- Purpose: one of two glowing red eyes on a walking robot's forehead, which show from the front that it is live.
- Datum: the robot's centre-line on the forehead's face, which slopes 12.5° forward; x outward, y up the slope, mm.
- Light: one small red lamp behind each eye at (10.8, −0.8), on a board 8 below the face. The eye should glow evenly, not show a bright dot.
- Shell: printed nylon, which can give a seat up to 3 deep. The lens ends flush with the face.
- Room for each eye: x 2 to 17.5, y −7 to 7.
- The left and right eyes mirror each other.
- No load beyond handling; indoor use.
- 100 a year.

The lens is cut by laser from red diffusing acrylic. The sheet brings both colour and scatter, so one lamp can light the whole eye without a separate diffuser.

It is 2 mm thick, which leaves a third of the seat's permitted depth as a floor to glue against. The outline is two arcs that meet in an inner and an outer tip, rising outward like a slanted eye. It is about 4.5 mm wide at the middle, and the lamp sits almost straight behind that widest part. The tips are rounded to 0.5 mm, since sharp acrylic points chip and a printed pocket can't follow them.

Both faces are flat and alike and the edge is square. The same piece turned over is therefore the other eye, and there is only one part to cut and stock.

The model, in CadQuery:

```python
"""Eye lens. x and y are the brief's; z = 0 is the lens's back, LENS_T below the forehead's face."""

import cadquery as cq

LENS_T = 2
EYE_OUTLINE = [(3.6, -5.3), (9.2, 0.4), (15.6, 5.4), (12.2, -3)]  # inner tip, brow, outer tip, lower lid

inner, brow, outer, lid = EYE_OUTLINE

lens = (
    cq.Workplane("XY")
    .moveTo(*inner)
    .threePointArc(brow, outer)
    .threePointArc(lid, inner)
    .close()
    .extrude(LENS_T)
    .edges("|Z")
    .fillet(0.5)
)

result = lens
```
